Through a small port in its lid, a spin coater's bowl can be rinsed. The port needs a lasting M10 thread, which a plastic plug closes the rest of the time.

- Yearly quantity: 60.
- Lid: anodised aluminium, 12 mm thick, with no other cut-out within 20 mm of the port's axis. On top, 36 mm are free round the port's axis.
- Underneath, the edge of a flat clamping ring passes 7 mm from the axis. Nothing may stand out below the lid there.
- Plug: M10, 12 mm long under a 17 mm knurled head, turned by hand. The head needs a flat seat.
- Free passage with the plug out: at least 8 mm.
- Photoresist, PGMEA, acetone and isopropanol run over it.
- It must neither turn with the plug nor drop into the bowl, where a wafer spins.

A thread cut straight into the aluminium would wear with use, and a worn one would cost a new lid. I put it in a separate bush of 303 stainless steel, which stands the solvents and turns easily from bar.

The shank is 16.03 mm in diameter and is pressed into a 16 mm hole. A knurl on it takes the torque of the plug. Its lower end tapers by 0.4 mm over the last millimetre, so that it starts straight. At 12 mm long it ends flush with the lid's underside, because the clamping ring lies directly below part of it.

A flange of 30 mm diameter and 1.5 mm thickness rests on the lid. It keeps the bush from dropping into the bowl and gives the plug's 17 mm head a flat seat. Its upper edge is rounded to 1 mm.

The M10 thread runs right through and leaves 8.5 mm free.

CAD program (build123d, mm):

```python
"""Port bush."""

from build123d import *

LID_T = 12
PORT_FLANGE = 30
PORT_FLANGE_T = 1.5
PORT_SHANK = 16
PORT_THREAD = 10


def outline(points, plane=Plane.XY):
    """A closed outline through the points; a third number rounds that corner."""
    with BuildSketch(plane) as sketch:
        Polygon(*[point[:2] for point in points], align=None)
        for x, y, radius in [point for point in points if len(point) == 3]:
            fillet(sketch.vertices().sort_by_distance((x, y, 0))[0], radius)
    return sketch.sketch


def section(points, base=0):
    """Half the section of a round piece, as radius and height; the height `base` is the piece's origin."""
    return outline([(r, z - base, *corner) for r, z, *corner in points], Plane.XZ)


shank, bore = PORT_SHANK / 2 + 0.015, PORT_THREAD / 2
with BuildPart() as bush:  # tapped through; a knurl on the shank takes the plug's torque
    revolve(section([(bore, -LID_T), (shank - 0.4, -LID_T), (shank, 1 - LID_T), (shank, 0), (PORT_FLANGE / 2, 0), (PORT_FLANGE / 2, PORT_FLANGE_T, 1), (bore, PORT_FLANGE_T)]), axis=Axis.Z)

result = bush.part
```
